On a robot's shoulder drum, the back of a motor stands out of an open mouth and needs a cover against spatter, dust and knocks; 60 are needed a year, and none of our pieces may need a mould. The cover sits on a machined ring between the Ø164 mouth and a recess of Ø201 that is 2 mm deep, with four M4 threads on a 182 mm circle. Measured from that seat, the motor's plug and cable clip stand up to 28 mm high within 65 mm of the axis, and the cover comes off whenever the plug is serviced. The motor's Ø10 cable bends round outside them: its middle runs 77 mm from the axis at 19 mm high.

Sixty covers a year can't pay for a mould, so this one is sintered from PA12 powder and painted. That process needs no draft and builds the deep screw pockets in one go.

The cover is Ø200, which leaves 0.5 mm all round in the recess. It is 34 mm high with a 3 mm crown, so the inside clears the clip by 3 mm. The wall slopes in by 22 mm from rim to crown, and may slope no further: it clears the cable by about 1 mm.

The four screws stand near the rim, where the slope cuts across them. Their bosses therefore run up into the wall and keep the Ø8 counterbores closed to the inside. Each head bears 6 mm above the seat.

Inside the screw circle runs a groove 3.4 mm wide and 2 mm deep. A foam strip 3 mm high is squeezed in it by a third, and the rim still seats hard on the metal.

CAD program (FreeCAD, mm):

```python
"""Motor dome."""

import math
import FreeCAD as App
import Part
from FreeCAD import Vector

CLEAR = {3: 3.4, 4: 4.5, 5: 5.5, 6: 6.6, 8: 9, 10: 11, 12: 13.5, 16: 18}  # ISO 273
DOME_D = 200
DOME_H = 34
DOME_PCD = 182
CAP_WALL = 3
GROOVE = (3.4, 2)
GROOVE_IN = 5.5


def polar(r, angle):
    return r * math.cos(math.radians(angle)), r * math.sin(math.radians(angle))


def ring_of(pcd, n, start=None):
    """The places of a bolt circle; unless told otherwise it straddles the x axis."""
    return [Vector(*polar(pcd / 2, (180 / n if start is None else start) + k * 360 / n), 0) for k in range(n)]


def ring(outer, inner, z0, z1):
    """A plain ring."""
    base = Vector(0, 0, z0)
    return Part.makeCylinder(outer / 2, z1 - z0, base).cut(Part.makeCylinder(inner / 2, z1 - z0, base))


def rounded_cone(r0, r1, z0, z1, edge):
    """A cone from z0 up to z1, with its top edge rounded."""
    cone = Part.makeCone(r0, r1, z1 - z0, Vector(0, 0, z0))
    return cone.makeFillet(edge, [e for e in cone.Edges if abs(e.CenterOfMass.z - z1) < 1e-6])


d = DOME_D
h = DOME_H
taper = 22
edge = 12
pcd = DOME_PCD
screws = dict(n=4)
t = CAP_WALL

r, groove = d / 2, pcd / 2 - GROOVE_IN
places = ring_of(pcd, **screws)

# under a sloping wall they end within it, and keep the counterbores shut
slope = Part.makeCone(r, r - taper, h - 2 * t, Vector(0, 0, 3))
bosses = [Part.makeCylinder(5.8, h - 4, p + Vector(0, 0, 3)).common(slope) for p in places]

cap = Part.makeCylinder(r, 5).fuse(rounded_cone(r, r - taper, 5, h, edge)).removeSplitter()
cap = cap.cut(rounded_cone(r - t, r - taper - t, 4, h - t, max(edge - t, 1)))
cap = cap.cut(Part.makeCylinder(groove - 3, 5))  # the mouth, running into the hollow
cap = cap.cut(ring(2 * groove + GROOVE[0], 2 * groove - GROOVE[0], 0, GROOVE[1]))
cap = cap.multiFuse(bosses).removeSplitter()
for p in places:
    cap = cap.cut(Part.makeCylinder(CLEAR[4] / 2, h, p))
    cap = cap.cut(Part.makeCylinder(8 / 2, h, p + Vector(0, 0, 6)))

result = cap.removeSplitter()
Part.show(result)
```
